A spraying aircraft's box frame needs a deck, 464 × 304 mm like the frame, that carries 3.2 kN lengthwise on each side of the tank at full thrust. From its centre (x aft, mm), M5 arm bolts pass at (±167, ±25), (±213, ±25), (±156.5, ±95.5), (±203.2, ±77.6), (±173, ±138.4) and (±219.7, ±120.5), M4 channel screws at (±45 and ±150, ±141) and (±221, ±50 and ±76), M5 fuel-tank screws at (109, ±120) and (191, ±66), and M4 hose-manifold screws at (-111, ±19.5). A tank neck 150 × 256 rises at (-19, 0), M3 screws hold a tray at (-192 and -120, ±48) and a lid at (74 and 140, ±95), cables rise at (-142, ±76), and hands must reach plugs on a board below (x 64 to 134, y ±85) and hose ports near (-120, 0); 150 a year, in spray and rain.

The deck has to be both a structural face and a way in. I cut it by laser from 2.5 mm 6061-T6 and anodise it.

The tank's opening has 2 mm clearance and leaves a 22 mm strip on each side. Less a 4.5 mm screw hole, that strip carries 3.2 kN at 73 MPa.

The access holes go where they don't narrow those strips. A 78 × 176 mm hatch lies over the board behind the tank, leaving a 10 mm web between the two openings. That web runs across the frame, not along the loaded strips. An 84 × 32 mm hand hole opens just ahead of the hose ports. Two 34 × 20 mm slots take the cables in grommets.

The lid and tray can't have nuts held from below once the frame is closed, so their 4.2 mm holes take pressed-in M3 nuts and posts.

The part in CadQuery (millimetres):

```python
"""Top plate."""

import math
import cadquery as cq

ROTOR_R, ARM_Z = 875, 390  # the six motors stand on a regular hexagon
CORNER_HEADING = 69  # the corner arms against the x axis
CENTRE_REACH, CORNER_REACH = 380, 424  # fold face to motor axis
CLEAR = {3: 3.4, 4: 4.5, 5: 5.5, 6: 6.6}  # ISO 273 clearance holes
CLINCH_HOLE = {3: 4.2, 4: 5.4, 5: 6.4, 6: 8.7}
FRAME_X = 232
FRAME_Y = 152
PLATE_T = 2.5
CHANNEL_HOLE = 11
RAIL_SCREWS = (-150, -45, 45, 150)
WALL_SCREWS = (50, 76)
TANK_GAP, WELL_R = 2, 8  # round the tank's neck
FUEL_NUT_AT = [(x, s * y) for x, y in ((109, 120), (191, 66)) for s in (-1, 1)]  # a key reaches them past the engine
MANIFOLD_X, MANIFOLD_SCREW = -111, 19.5  # all hose joints in the frame are here, ahead of the tank and away from the board
HAND_HOLE_X, HAND_HOLE = -140, (32, 84)  # in the deck, just ahead of the manifold's ports
TRAY_AT = [(x, y) for x in (-192, -120) for y in (-48, 48)]
WINDOW_AT = [(-142, -76), (-142, 76)]
WINDOW = (34, 20)
HATCH_X, HATCH_Y = (68, 146), 88  # under the fuel tank: every plug of the distribution board is reached through it
LID_AT = [(x, y) for x in (74, 140) for y in (-95, 95)]
ROOT_BOLTS = (10, 56)
ROOT_BOLT_Y = 25
LONG_ROOT, SHORT_ROOT = (338, 252), (305, 236)  # inner end to fold face, and to the end of the taper
TANK_X = (-94, 56)
TANK_NECK_Y = 128
sin = lambda a: math.sin(math.radians(a))
cos = lambda a: math.cos(math.radians(a))
circle = lambda d, n, first=0: [(d / 2 * cos(first + 360 * k / n), d / 2 * sin(first + 360 * k / n)) for k in range(n)]


def arm_frames():
    """Each arm's frame at its motor's axis, its reach from the fold, and its root. Arm 1 points along +x."""
    headings = (0, CORNER_HEADING, 180 - CORNER_HEADING, 180, 180 + CORNER_HEADING, -CORNER_HEADING)
    return [(cq.Location((x, y, ARM_Z), (0, 0, 1), h),
             *((CORNER_REACH, SHORT_ROOT) if k % 3 else (CENTRE_REACH, LONG_ROOT)))
            for k, ((x, y), h) in enumerate(zip(circle(2 * ROTOR_R, 6), headings))]


def xyz(place, x=0, y=0, z=0):
    return (place * cq.Location((x, y, z))).toTuple()[0]


ARMS = arm_frames()
ROOTS = [pod * cq.Location((-reach - root[0], 0, 0)) for pod, reach, root in ARMS]
COLUMN_AT = [(x, y) for x in ROOT_BOLTS for y in (-ROOT_BOLT_Y, ROOT_BOLT_Y)]
ROOT_BOLT_AT = [xyz(root, *at)[:2] for root in ROOTS for at in COLUMN_AT]
CHANNEL_SCREW_AT = [(x, s * (FRAME_Y - CHANNEL_HOLE)) for x in RAIL_SCREWS for s in (-1, 1)] + [
    (e * (FRAME_X - CHANNEL_HOLE), s * y) for e in (-1, 1) for s in (-1, 1) for y in WALL_SCREWS]
MANIFOLD_AT = [(MANIFOLD_X, s * MANIFOLD_SCREW) for s in (-1, 1)]


def block(x, width, depth, r):
    """A block as thick as the plate, centred at x, its upright edges rounded by r."""
    return cq.Workplane("XY").center(x, 0).rect(width, depth).extrude(PLATE_T).edges("|Z").fillet(r)


plate = (
    block(0, 2 * FRAME_X, 2 * FRAME_Y, 3)
    .cut(block(sum(TANK_X) / 2, TANK_X[1] - TANK_X[0] + 2 * TANK_GAP, 2 * (TANK_NECK_Y + TANK_GAP), WELL_R))
    .cut(block(sum(HATCH_X) / 2, HATCH_X[1] - HATCH_X[0], 2 * HATCH_Y, 3))
    .cut(block(HAND_HOLE_X, *HAND_HOLE, 8))
    .cut(cq.Workplane("XY").pushPoints(WINDOW_AT).slot2D(*WINDOW).extrude(PLATE_T))
)

for d, at in (
    (CLEAR[5], ROOT_BOLT_AT + FUEL_NUT_AT),
    (CLEAR[4], CHANNEL_SCREW_AT + MANIFOLD_AT),
    (CLINCH_HOLE[3], TRAY_AT + LID_AT),
):
    plate = plate.cut(cq.Workplane("XY").pushPoints(at).circle(d / 2).extrude(PLATE_T))

result = plate
```
